On the shaft of a small brushed motor sits the first and fastest gear of a reduction drive. Heights are from the rear face of the wheel that it drives.

- Motor shaft: knurled end Ø2.03 mm, from -0.4 to +2.4 mm.
- Wheel: steel, 40 teeth, module 0.4, 20°, shift -0.4, 2 mm wide, on an axis 10 mm away.
- Ratio: 4 to 1.
- The motor is fitted with the gear already on it, through a Ø7 mm hole.
- Torque: 7 mN·m lasting, 39 mN·m in a stall; up to 5,100 rpm, both ways.
- Greased once, for 300 hours of running.
- Low cost matters, at 20,000 a year.

Ten teeth follow from the ratio. Unshifted, so few would be undercut; a shift of +0.4 avoids nearly all of that and matches the wheel. The tips are Ø5.12, so the gear passes the Ø7 hole, and 0.66 mm of metal is left between root and bore.

A stall loads a tooth with 0.039 / 0.002 = 19.5 N. Over the wheel's 2 mm, with a form factor of about 0.35, the root sees 19.5 / (2 × 0.4 × 0.35) = 70 MPa. Brass bears that, and it turns and hobs faster than steel, which serves the cost. Wear over 300 hours is to be tested.

The gear is 2.8 wide, as long as the knurl, and stands 0.4 past the wheel on each side, so the motor's end play doesn't narrow the contact. The Ø2 bore has 0.15 chamfers to start it on the knurl.

The part in CadQuery (millimetres):

```python
"""Motor pinion. Z = 0 is its rear end, 0.4 behind the wheel's rear face."""

import math
import cadquery as cq

FINE_LEAD_IN = 0.15  # on holes of 3 and less
STAGE_1 = (0.4, 10, 40, 0.4)
PRESSURE_ANGLE = 20
BACKLASH = 0.03
MOTOR_PINION_W = 2.8
MOTOR_SHAFT_D = 2


def polar(radius, angle):
    return radius * math.cos(math.radians(angle)), radius * math.sin(math.radians(angle))


def pinion_of(stage):
    return stage[0], stage[1], stage[3]


def tip_diameter(module, teeth, shift):
    return module * (teeth + 2 + 2 * shift)


def tooth_outline(module, teeth, shift):
    """Involute spur teeth with round roots; one tooth points along +X."""
    pressure = math.radians(PRESSURE_ANGLE)
    base = module * teeth / 2 * math.cos(pressure)
    tip = tip_diameter(module, teeth, shift) / 2
    root = tip - 2.25 * module
    foot = root + module / 5

    def half_angle(radius):
        roll = math.acos(min(1, base / radius))
        at_pitch = (math.pi / 2 + 2 * shift * math.tan(pressure) - BACKLASH / module) / teeth
        return math.degrees(at_pitch + math.tan(pressure) - pressure - math.tan(roll) + roll)

    radii = [base + (tip - base) * (k / 5) ** 1.5 for k in range(6)]
    step = 360 / teeth
    outline = cq.Workplane("XY").moveTo(*polar(foot, -half_angle(foot)))
    for k in range(teeth):
        middle = k * step
        rising = [polar(r, middle - half_angle(r)) for r in radii]
        falling = [polar(r, middle + half_angle(r)) for r in reversed(radii)]
        outline = (
            outline.lineTo(*rising[0])
            .spline(rising[1:], includeCurrent=True)
            .threePointArc(polar(tip, middle), falling[0])
            .spline(falling[1:], includeCurrent=True)
            .lineTo(*polar(foot, middle + half_angle(foot)))
            .threePointArc(polar(root, middle + step / 2), polar(foot, middle + step - half_angle(foot)))
        )
    return outline.close()


teeth = pinion_of(STAGE_1)
width = MOTOR_PINION_W
bore = MOTOR_SHAFT_D
lead_in = FINE_LEAD_IN

result = (
    tooth_outline(*teeth)
    .extrude(width)
    .faces(">Z")
    .workplane(origin=(0, 0, width))
    .hole(bore)
    .edges("%CIRCLE")
    .filter(lambda e: abs(2 * e.radius() - bore) < 1e-3)
    .chamfer(lead_in)
)
```
